- One of two plates that a bench-top lathe stands on, at the top of a stand's column.
- Datum: the column's axis at the plate's underside. X points away from the other column, Y front to back.
- Below it: two straps, X = ±25.5 mm, from 25.5 to 30.5 mm either side of the axis in Y; and a web across them from X = −30.5 to −25.5 mm.
- Lathe: two M8 screws per plate, from below, with 16 mm washers. They stand 150 to 190 mm apart in Y, either at X = 50 mm or straight over the column at X = 0.
- Room: X from −60 to 90 mm, Y ±130 mm.
- Load: up to 500 N on one screw.
- 10,000 a year.

Four slots running front to back give every spacing without loose brackets. They are 10 mm wide, so an M8 screw also has 1 mm each way in X, and they take screws from 120 to 195 mm apart.

The screw furthest out stands 71 mm from the strap's nearest corner: 500 N × 71 mm = 35.5 N·m. Even if only the strap's 51 mm width of plate works, 8 mm of S235 gives 544 mm³ and 65 MPa.

The plate is 110 × 220 mm and sits 19 mm off the column's axis. That leaves 19 mm of metal outside the outer slots, and 5.5 mm beyond the web for its weld bead.

Laser cutting suits the slots and needs no large press tool. Corners are rounded to 3 mm, and the plate is tumbled before welding and powder coated after.

The model, in FreeCAD:

```python
"""Top plate."""

import FreeCAD as App
import Part
from FreeCAD import Vector

PLATE_T = 8
TOP_W, TOP_L, TOP_OUT, TOP_R = 110, 220, 19, 3  # TOP_OUT: its middle from the column's axis
SLOT_W, SLOT_OUT = 10, 50  # ISO 273 coarse clearance for M8; one row on the column's axis, one further out
MOUNT_MIN = 120
MOUNT_MAX = 195
SLOT_TRAVEL = (MOUNT_MAX - MOUNT_MIN) / 2
SLOT_CENTRES = [(x - TOP_OUT, y * (MOUNT_MIN + SLOT_TRAVEL) / 2) for x in (0, SLOT_OUT) for y in (-1, 1)]


def make_slot(x, y):
    r = SLOT_W / 2
    h = SLOT_TRAVEL / 2
    a = Vector(x + r, y + h, 0)
    b = Vector(x - r, y + h, 0)
    c = Vector(x - r, y - h, 0)
    d = Vector(x + r, y - h, 0)
    outline = Part.Wire([
        Part.Arc(a, Vector(x, y + h + r, 0), b).toShape(),
        Part.LineSegment(b, c).toShape(),
        Part.Arc(c, Vector(x, y - h - r, 0), d).toShape(),
        Part.LineSegment(d, a).toShape(),
    ])
    return Part.Face(outline).extrude(Vector(0, 0, PLATE_T))


plate = Part.makeBox(TOP_W, TOP_L, PLATE_T, Vector(-TOP_W / 2, -TOP_L / 2, 0))
corners = [e for e in plate.Edges if e.BoundBox.ZLength > PLATE_T / 2]
plate = plate.makeFillet(TOP_R, corners)

slots = [make_slot(x, y) for x, y in SLOT_CENTRES]

result = plate.cut(slots)
Part.show(result)
```
